A short arm holds a welding torch out to the side of a robot's grip. Datum: the seat plane on the foot below it, and the foot's axis; X points to the torch.
- Foot: seat from X = 4.5 to 23 mm, M5 threads at X = 8.2 and 18.2 mm, and two 3 mm dowels at X = 13.2, Y = ±5 mm.
- Leg: an upright plate 25 mm wide with its face at X = 56.7 mm. A groove across it is 12 mm high and 4 mm deep, centred 6 mm above the seat plane. Two M5 screws come through it at Y = ±5 mm.
- A push-in rubber bumper for a 10 mm hole closes the free end.
- Load: 28 N m when the torch jams.
- The leg must always return to the same angle.
- Quantity: 5,000 a year.

A 20 mm round bar of 6061-T6 needs little work: it is turned to length, then milled. One flat, 6 mm below its axis, gives a seat 16 mm wide on the foot, enough for the two dowels.

The foot's screws have their heads sunk in the bar, over 10 mm of metal. When the torch jams, the bar tips about one end of its seat. With 28 N m, the screw further from that edge sees up to 2.0 kN, which an M5 holds.

At the leg the end becomes a tongue 11.9 mm high. In the 12 mm groove it has 0.1 mm of play, and takes the twist off the two screws, which enter threads in the end face. The play alone would let the leg turn: 0.1 mm over the tongue's width of 16 mm is 0.36° either way. So the leg must be pushed up while its screws are tightened. The groove's lower side then lies on the bar's flat, and the leg returns to the same angle. A jam can turn it through the play, so after one it is set again in the same way.

The other end has a 10 mm bore, 4 mm deep, for the bumper.

The model, in CadQuery:

```python
"""Bracket rod. Z = 0 is the bar's axis, 6 mm above the seat plane; the foot's axis is at X = 39.3."""

import math
import cadquery as cq

KEY_PLAY = 0.1  # of the tongue in the leg's groove, taken off the tongue's top
PITCH = {2: 0.4, 2.5: 0.45, 3: 0.5, 4: 0.7, 5: 0.8, 6: 1, 8: 1.25}
DRILL_POINT = 140
DOWEL_D = 3
DOWEL_HOLE = 5
ROD_R, ROD_FLAT, ROD_FROM, ROD_TO, ROD_SCREWS = 10, 6, 38, 96, (47.5, 57.5)
ROD_PIN_Y, ROD_TONGUE = 5, 4  # the rod's end has two flats, and is keyed in a groove across the leg
LEG_SCREW_Y = 5


def slope(angle):
    return math.tan(math.radians(angle))


def tap_drill(d, depth):
    """Pitch, core diameter and drilled depth of tapped holes."""
    pitch = PITCH[d]
    return pitch, round(d - pitch, 2), depth + 2 * pitch


def dowel_hole(x, y):
    """A reamed hole with a drill point, upwards from the rod's flat."""
    r = DOWEL_D / 2
    return (
        cq.Workplane("XZ", origin=(x, y, -ROD_FLAT))
        .polyline([(0, 0), (r, 0), (r, DOWEL_HOLE), (0, DOWEL_HOLE + r / slope(DRILL_POINT / 2))])
        .close()
        .revolve(360, (0, 0, 0), (0, 1, 0))
    )


def leg_screw_hole(y, d=5, depth=11.5):
    """A tapped hole with its core drilled deeper, from the tongue's end."""
    _, core, drilled = tap_drill(d, depth)
    r = core / 2
    return (
        cq.Workplane("XY", origin=(ROD_END, y, 0))
        .polyline([
            (0, 0), (0, d / 2), (-depth, d / 2), (-depth, r), (-drilled, r),
            (-drilled - r / slope(DRILL_POINT / 2), 0),
        ])
        .close()
        .revolve(360, (0, 0, 0), (1, 0, 0))
    )


ROD_SEAT, ROD_END, TONGUE_ROOT, TONGUE_TOP = 4, ROD_TO + ROD_TONGUE, ROD_TO - 0.5, ROD_FLAT - KEY_PLAY

# round bar with a flat underneath
flat_y = math.sqrt(ROD_R**2 - ROD_FLAT**2)
rod = (
    cq.Workplane("YZ", origin=(ROD_FROM, 0, 0))
    .moveTo(-flat_y, -ROD_FLAT)
    .threePointArc((0, ROD_R), (flat_y, -ROD_FLAT))
    .close()
    .extrude(ROD_END - ROD_FROM)
)

# tongue
rod = rod.cut(
    cq.Workplane("XY", origin=(TONGUE_ROOT, 0, TONGUE_TOP))
    .box(ROD_END - TONGUE_ROOT, 2 * ROD_R, ROD_R - TONGUE_TOP, centered=(False, True, False))
)

# foot screws and their heads
rod = (
    rod.copyWorkplane(cq.Workplane("XY", origin=(0, 0, ROD_R)))
    .pushPoints([(x, 0) for x in ROD_SCREWS])
    .cboreHole(5.5, 9, ROD_R - ROD_SEAT)
)

# dowels
for y in (-ROD_PIN_Y, ROD_PIN_Y):
    rod = rod.cut(dowel_hole(sum(ROD_SCREWS) / 2, y))

# leg screws
for y in (-LEG_SCREW_Y, LEG_SCREW_Y):
    rod = rod.cut(leg_screw_hole(y))

# end plug
rod = rod.cut(cq.Workplane("YZ", origin=(ROD_FROM, 0, 0)).circle(10 / 2).extrude(4))

result = rod
```
